A row of three button cells needs a spring terminal at each end. A toy and its remote use four alike, so 480,000 a year.

Datum: the middle of the cells' axis; "up" points away from the opening through which they are loaded.

- The stack is 16.2 mm long, in a plastic bay 18.6 mm long inside.
- Each end wall is 1.6 mm thick and ends 5 mm above the axis: in the toy only within a slot 4.6 mm wide, in the remote over its full width. The terminal is pushed on from above and must hold by itself.
- A groove in the wall, 4.6 mm wide and 0.6 mm deep, runs from the opening to 2 mm below the axis.
- The two end cells are pushed in first, sideways past the terminals, and must not catch on them. The middle cell goes in last.
- It should press with at least 1 N, carry 0.1 A and resist tarnish.
- A wire 0.6 mm over its insulation is soldered on outside the bay.

With only 1.2 mm between cell and wall at each end, a coil spring has no room, but a leaf has. The terminal is a strip of stainless spring steel, 0.15 mm thick and 4 mm wide, nickel plated for solder and contact.

It is bent like a clip over the wall. Its jaw is 1.36 mm wide on a 1.6 mm wall, so it grips without a fastener. Outside, a tail 3.2 mm long has a 0.9 mm hole for the wire.

Inside, the leaf leans 12° toward the cells over 5.5 mm and touches the end cell a little below its centre. Its last 1.6 mm is bent back by 60° into the groove. An incoming cell is meant to meet this ramp, not a cut edge.

The shape is drawn as it sits against the cells. The wall spreads the jaw, which sets the leaf 0.12 mm nearer the cells than drawn. The forming tool also bends the leaf further: with the clip on a 1.6 mm gauge, it stands 9° further in than drawn. The cells press it back by 1 mm, which should give 1 to 2.4 N; this is an estimate to be tested. Until a cell is in, the tip's cut edge lies 0.16 mm outside the line of the seated cell's end face, of which one degree more bend would take 0.13 mm. A 1.5 mm tip would leave only 0.1 mm, and the same degree would put its edge 0.03 mm inside the line, in the cell's way. When the cells are in, the pressed leaf's end turns about 5° further than drawn, which leaves about 0.1 mm to the groove's floor. All bends have a 0.6 mm inner radius, four times the thickness.

The model, in build123d:

```python
"""Cell contact. A spring that clips over the bay's end wall, with a tip that leads the cell in; the origin is the middle of the cells."""

import math
from build123d import *

BAY = (12.1, 18.6)
BAY_WALLS = (1.3, 1.6)
CONTACT_T, CONTACT_W, CONTACT_R, CONTACT_RISE = 0.15, 4, 0.6, 5
# The leaf is drawn as the cells press it. Without cells, with the clip on a 1.6 mm gauge, it leans 9 degrees further.
CONTACT_TAIL, CONTACT_ROOT, CONTACT_LEAF, CONTACT_TIP, CONTACT_LEAN, CONTACT_BACK = 3.2, 1, 5.5, 1.6, 12, 60


def polar(origin, radius, angle):
    return origin[0] + radius * math.cos(math.radians(angle)), origin[1] + radius * math.sin(math.radians(angle))


def along_y(x, y0, y1, z, d):
    return Solid.make_cylinder(d / 2, abs(y1 - y0), Plane((x, min(y0, y1), z), x_dir=(0, 0, 1), z_dir=(0, 1, 0)))


CONTACT_BITE = 0.12
CONTACT_JAW = BAY_WALLS[1] - 2 * CONTACT_BITE
CONTACT_RUN = [(CONTACT_TAIL, 90), (CONTACT_JAW - 2 * CONTACT_R, 90), (CONTACT_ROOT, -CONTACT_LEAN), (CONTACT_LEAF, CONTACT_BACK), (CONTACT_TIP, 0)]
CONTACT_START = (BAY[1] / 2 + BAY_WALLS[1] - CONTACT_BITE, CONTACT_RISE - CONTACT_TAIL)
CONTACT_HOLE, CONTACT_HOLE_D = 1.5, 0.9

at, heading = polar(CONTACT_START, CONTACT_T / 2, 0), 90
with BuildPart() as contact:
    with BuildSketch(Plane.YZ):
        with BuildLine():
            sides = [polar(at, CONTACT_T / 2, heading + turn) for turn in (90, -90)]
            Line(*sides)
            for length, bend in CONTACT_RUN:
                ends = [polar(p, length, heading) for p in sides]
                for p, q in zip(sides, ends):
                    Line(p, q)
                at, sides = polar(at, length, heading), ends
                if bend:
                    inward = heading + math.copysign(90, bend)
                    centre = polar(at, CONTACT_R + CONTACT_T / 2, inward)
                    swung = lambda p, share: polar(centre, math.dist(p, centre), inward + 180 + share * bend)
                    for p in sides:
                        ThreePointArc(p, swung(p, 0.5), swung(p, 1))
                    at, sides, heading = swung(at, 1), [swung(p, 1) for p in sides], heading + bend
            Line(*sides)
        make_face()
    extrude(amount=CONTACT_W / 2, both=True)
    add(along_y(0, CONTACT_START[0] - 0.2, CONTACT_START[0] + 1, CONTACT_START[1] + CONTACT_HOLE, CONTACT_HOLE_D), mode=Mode.SUBTRACT)

result = contact.part
```
